A vacuum gate can be pushed sideways by 1 bar, and its bare metal must never strike the chamber wall. Two bumper pads on the gate's underside have to touch first. Please design the pad.

It sits in a blind hole in the aluminium gate, 12 mm across and 7 mm deep from the underside, which is the datum. It must stay in place without a screw. The facing wall is flat metal.

The full side load is 700 N; take 350 N on each pad as the worst case. It is a static push, because the chambers are equalised before the gate moves.

The pad lives at 1e-8 mbar with traces of WF6 and NF3, so it may not shed particles or trap air. Surroundings are at 5 to 60 °C. Quantity: 800 a year, two per valve.

The pad must be softer than the wall, yet clean in vacuum and resistant to the process gases. PEEK does this, and a plain round pad is quickly turned from bar.

It is 7.8 mm long, so it fills the 7 mm hole and stands 0.8 mm proud of the gate. At 12.05 mm across it is 0.05 mm larger than its hole and holds by its press fit alone, with no screw or adhesive in the vacuum.

A blind hole would trap air behind a tight plug, and that air would leak out slowly during pump-down. A 2 mm hole right through the pad vents it.

Both ends have 0.5 mm chamfers. One leads the pad into the hole; the other takes the sharp edge off the face that meets the wall. That leaves about 93 mm² of contact: 350 N / 93 mm² is 3.8 MPa, which is low for PEEK.

The part in FreeCAD (millimetres):

```python
"""Gate pad. Meets the chamber wall before any metal does, when 1 bar pushes the gate that way.

z = 0 is the face that meets the wall; the gate's underside is at z = 0.8 and the floor of its hole at z = 7.8.
"""

import FreeCAD as App
import Part
from FreeCAD import Vector

CHAMFER = 0.5
PAD_D = 12
PAD_SEAT = 7
PAD_PROUD = 0.8
PAD_TIGHT = 0.05
PAD_VENT_D = 2

pad = Part.makeCylinder((PAD_D + PAD_TIGHT) / 2, PAD_SEAT + PAD_PROUD)
pad = pad.makeChamfer(CHAMFER, [e for e in pad.Edges if isinstance(e.Curve, Part.Circle)])
vent = Part.makeCylinder(PAD_VENT_D / 2, PAD_SEAT + PAD_PROUD + 2, Vector(0, 0, -1))
pad = pad.cut(vent)

result = pad
Part.show(result)
```
